The housing of a magnetic drive pump holds the pumped water, salt or fresh, at 3.44 bar and 45 °C, and keeps it from the drive. Take its rear clamping face as datum, forward positive. Behind it is a bracket with a 73 mm bore and, in its face, a gland 79.4 mm across and 2.1 mm deep for a 2.62 mm four-lobed ring, which keeps the water round the submerged pump from the drive; at 25 mm sits a cover with a 72.2 mm spigot and a 72 × 2 mm O-ring that must seal even if the cover lifts by 0.4 mm. Seven 4.17 mm screws pass on an 86 mm circle at 45° steps, with the upper left place free. Inside turn a 68 mm impeller (4 to 16.2 mm) and a 38 mm magnet (−32.5 to 2.5 mm). A 6.4 mm spindle with a flat 2.4 mm off its axis ends at −45 mm, and a 12.7 mm thrust washer rests at −37 mm. Outside the magnet spins a ring of 44.8 mm bore and 66 mm outside diameter, from −34.5 to −2.5 mm, and a screw head at −48 mm. The outlet is 1/2 in NPT male, upward, and free flow should stay near 55 L/min. Quantity: 4,000 a year.

One moulding makes chamber, outlet and separating cup, so no joint lies between the pumped water and the drive. Against the water outside, the flat rear face squeezes the bracket's ring by 2.62 − 2.1 = 0.52 mm. Glass-filled polypropylene resists the liquids and lets the magnets' field through.

The cup has a 20 mm inner radius at its mouth and a 1.8 mm wall. Hoop stress is 0.344 × 20 / 1.8 = 3.8 MPa. Its root is worse, so the chamber's back wall is 4 mm thick and blends into the cup's outside with a 1.5 mm radius. With draft, each magnet keeps about 0.6 mm at its tightest.

The cup's floor has a D-shaped socket 8 mm deep that stops the spindle from turning, and a 12.6 mm collar that grips the washer.

The O-ring is squeezed radially in a 75 mm bore, so it still seals as the cover lifts.

The outlet leaves tangentially at the free screw place. A 9.5 mm throat limits the flow: at 55 L/min the water already runs at 12.9 m/s. Oval cored holes keep the screw lugs from being thick lumps.

The part in build123d (millimetres):

```python
"""Housing."""

import math
from build123d import *

SCREW_CIRCLE, LUG_R, LUG_BLEND = 86, 6, 4
LUGS = list(range(0, 360, 45))
SCREWS = [a for a in LUGS if a != 135]  # the outlet takes the eighth place
BRACKET_BORE = 73
HOUSING_R, HOUSING_L = 41, 25
WALL, CHAMBER_D, LUG_CORE = 3, 72.5, (8.6, 5)
CUP_R, CUP_WALL, CUP_DEPTH, CUP_FLOOR = 20, 1.8, 37, 2.5
BACK_PAD, BACK_BLEND = 1, 1.5  # the chamber's back wall is thicker by this pad on its dry side, and blends into cup and rim
RING_BORE, RING_ROOM, RING_LEAD = 75, 2.7, (0.8, 1.4)  # squeezes the cover's O-ring radially, so it seals as the cover lifts
OUTLET_X, OUTLET_TOP, OUTLET_BORE, OUTLET_BLEND = -29, 80, 13.4, 1
THROAT_D, THROAT_OFFSET, DIFFUSER = 9.5, 1.3, (24, 36)  # the throat widens to the bore between these heights
OUTLET_D = 21.34
OUTLET_TAPERED = 10
OUTLET_NOSE_D, OUTLET_NOSE_L, OUTLET_LEAD = 17.6, 1.2, 2.2  # the nose stays under the thread's root, 17.8
NPT_TAPER = 1 / 32  # a side
RING_SHOULDER_L = 2
SPINDLE_D = 6.4
SPINDLE_FLAT = 2.4
SOCKET_DEPTH = 8
SOCKET_PLAY = 0.1
WASHER_D = 12.7
COLLAR_BORE, COLLAR_D, COLLAR_L = WASHER_D - 0.1, 16.5, 1.8  # grips the rear washer
UP = (Align.CENTER, Align.CENTER, Align.MIN)


def lean(length, degrees):
    return length * math.tan(math.radians(degrees))


def circle_of(diameter, angles):
    return [Pos(Vector(diameter / 2, 0).rotate(Axis.Z, a)) for a in angles]


SCREW_PLACES = circle_of(SCREW_CIRCLE, SCREWS)


def outline(*corners):
    """A face through corners (u, v) or (u, v, radius)."""
    with BuildSketch() as sketch:
        with BuildLine():
            Polyline([c[:2] for c in corners], close=True)
        make_face()
        for u, v, radius in (c for c in corners if len(c) == 3):
            fillet(sketch.vertices().sort_by_distance((u, v))[0], radius)
    return sketch.sketch


def turned(*corners):
    """A solid of revolution through corners (r, z) or (r, z, radius)."""
    with BuildPart() as solid:
        with BuildSketch(Plane.XZ):
            add(outline(*corners))
        revolve(axis=Axis.Z)
    return solid.part


def lugged(radius, places, lug=LUG_R, blend=LUG_BLEND):
    """A disc with a blended screw lug at each place."""
    with BuildSketch() as sketch:
        Circle(radius)
        with Locations(*places):
            Circle(lug)
        fillet([v for v in sketch.vertices() if abs(math.hypot(v.X, v.Y) - radius) < 0.01], blend)
    return sketch.sketch


def flatted(play):
    """The section of the spindle's ends, with play."""
    with BuildSketch() as sketch:
        Circle((SPINDLE_D + play) / 2)
        with Locations((0, SPINDLE_FLAT + play / 2)):
            Rectangle(SPINDLE_D, SPINDLE_D, align=(Align.CENTER, Align.MIN), mode=Mode.SUBTRACT)
    return sketch.sketch


OUTLET = Location((OUTLET_X, 0, HOUSING_L / 2), (-90, 0, 0))


def wet_room():
    """Chamber, cup, the rear washer's collar and the socket that keys the spindle"""
    chamber, seat, floor = CHAMBER_D / 2, HOUSING_L - RING_SHOULDER_L - RING_ROOM, -CUP_DEPTH
    gland, (flare, lead) = RING_BORE / 2, RING_LEAD
    collar, bore, rim = COLLAR_D / 2, COLLAR_BORE / 2, floor + COLLAR_L
    with BuildPart() as room:
        add(turned((0, HOUSING_L), (gland + flare, HOUSING_L), (gland + 0.03, HOUSING_L - lead), (gland, seat), (chamber, seat),
                   (chamber - lean(seat - WALL, 0.6), WALL, BACK_BLEND), (CUP_R, WALL, 1), (CUP_R - lean(CUP_DEPTH + WALL, 0.6), floor, 1.5),
                   (collar + 0.2, floor, 0.5), (collar, rim), (bore + 0.2, rim), (bore, rim - 0.3), (bore, floor), (0, floor)))
        extrude(Pos(Z=floor - SOCKET_DEPTH) * flatted(SOCKET_PLAY), SOCKET_DEPTH)
    return room.part


def outlet_bore():
    pipe, throat, (start, end) = OUTLET_BORE / 2, THROAT_D / 2, DIFFUSER
    with BuildPart() as bore:
        add(turned((0, 0), (pipe - 0.5, 0), (pipe + 0.2, OUTLET_TOP - 0.4), (pipe + 0.6, OUTLET_TOP), (0, OUTLET_TOP)))
        with Locations((-THROAT_OFFSET, 0)):
            add(turned((0, 0), (throat - 0.25, 0), (throat, start), (pipe + THROAT_OFFSET, end), (OUTLET_BORE, OUTLET_TOP), (0, OUTLET_TOP)),
                mode=Mode.INTERSECT)  # throat and diffuser
    return OUTLET * bore.part


spigot, cup, back = BRACKET_BORE / 2 - 0.1, CUP_R + CUP_WALL, -CUP_DEPTH - CUP_FLOOR
pipe, nose, boss = OUTLET_D / 2, OUTLET_NOSE_D / 2, -CUP_DEPTH - SOCKET_DEPTH - CUP_WALL
crest = pipe - (OUTLET_TAPERED - OUTLET_LEAD) * NPT_TAPER
parting = Plane.XY.offset(HOUSING_L / 2)
with BuildPart() as pins:  # oval screw holes core out the lugs
    with BuildSketch():
        SlotOverall(*LUG_CORE, rotation=90)
    extrude(amount=HOUSING_L / 2, taper=0.6)
    mirror(about=parting)
with BuildPart() as housing:
    Cylinder(HOUSING_R - 0.2, HOUSING_L, align=UP)
    add(OUTLET * turned((0, 0), (pipe, 0), (pipe, OUTLET_TOP - OUTLET_TAPERED), (crest, OUTLET_TOP - OUTLET_LEAD),
                        (nose, OUTLET_TOP - OUTLET_NOSE_L), (nose, OUTLET_TOP), (0, OUTLET_TOP)))
    fillet(housing.edges().filter_by(GeomType.BSPLINE), OUTLET_BLEND)
    front = extrude(parting * lugged(HOUSING_R, SCREW_PLACES), HOUSING_L / 2, taper=0.6, mode=Mode.PRIVATE)
    add(front)
    mirror(front, about=parting)
    add(turned((0, 0), (spigot - 1, 0), (spigot - 1, -BACK_PAD), (cup, -BACK_PAD, BACK_BLEND), (cup - lean(-back, 0.6), back, 3),
               (6, back, 1), (5.8, boss, 1.5), (0, boss)))  # cup
    add(turned((spigot - 2.3, 0), (spigot, 0), (spigot - 0.05, -3.8), (spigot - 0.5, -4.8), (spigot - 2.1, -4.8)))
    add([wet_room(), outlet_bore()], mode=Mode.SUBTRACT)
    with Locations(*(Rot(Z=a) * Pos(X=SCREW_CIRCLE / 2) for a in SCREWS)):
        add(pins.part, mode=Mode.SUBTRACT)

result = housing.part
```
